A fixture hangs from a chain and is turned by hand about an upright shank. Design the housing that joins the shank's bearings to the fixture.
- Datum: the top of a 12 mm steel plate on the fixture. M8 screws with nuts below pass through slots in it, in two rows 46 mm apart; the housing may sit anywhere along them.
- A thrust ball bearing 51102 (15 × 28 × 9 mm) lies on the shank's shoulder, 15 mm above the datum, and lifts the housing from inside.
- The shank's head below it is 26 mm in diameter and 12 mm high.
- Above the bearing a bronze bush, 19 mm outside and 15 mm long, guides the 15 mm shank.
- The chain's clevis turns with the shank, its underside 40.5 mm above the datum.
- Load: 2.5 kN upward. Greased for life.
- Four a year.

Everything but the screws is round about one axis, so the housing is turned from C45. Flange, bearing seat and bush seat are cut in one chucking, which keeps the two seats in line.

A 30 mm bore clears the shank's head by 2 mm all round. Above it a 28 mm seat, 4 mm deep, centres the bearing's upper ring under a roof 24 mm above the plate. The roof runs up to 40 mm, which holds the whole bush and leaves 0.5 mm under the clevis. Being 16 mm thick, it feels only 1.8 MPa of shear at 2.5 kN.

The flange is 84 mm across and 10 mm thick, with four 9 mm holes on a 46 mm square to suit the slots. Each screw bears about 625 N. The barrel is 44 mm in diameter, so 13 mm screw heads clear it by 4 mm.

The part in CadQuery (millimetres):

```python
"""Swivel housing."""

import cadquery as cq

CLEAR = {3: 3.4, 4: 4.5, 5: 5.5, 6: 6.6, 8: 9, 10: 11, 12: 13.5}


def grid(x, y):
    return [(-x, -y), (x, -y), (x, y), (-x, y)]


SWIVEL_SCREWS = grid(23, 23)
SWIVEL_HEIGHT = 40
SWIVEL_ROOM = 24
THRUST = (15, 28, 9)


def through(diameter, thickness, points):
    return cq.Workplane("XY").pushPoints(points).circle(diameter / 2).extrude(thickness)


def turned(profile):
    """A profile of (radius, z), turned about Z."""
    return cq.Workplane("XZ").polyline(profile).close().revolve(360, (0, 0, 0), (0, 1, 0))


part = turned([(15, 0), (42, 0), (42, 10), (22, 10), (22, SWIVEL_HEIGHT - 2), (20, SWIVEL_HEIGHT), (9.9, SWIVEL_HEIGHT), (9.5, SWIVEL_HEIGHT - 0.4), (9.5, SWIVEL_ROOM),
               (THRUST[1] / 2, SWIVEL_ROOM), (THRUST[1] / 2, SWIVEL_ROOM - 4), (15, SWIVEL_ROOM - 5)])
part = part.cut(through(CLEAR[8], 10, SWIVEL_SCREWS))

result = part
```
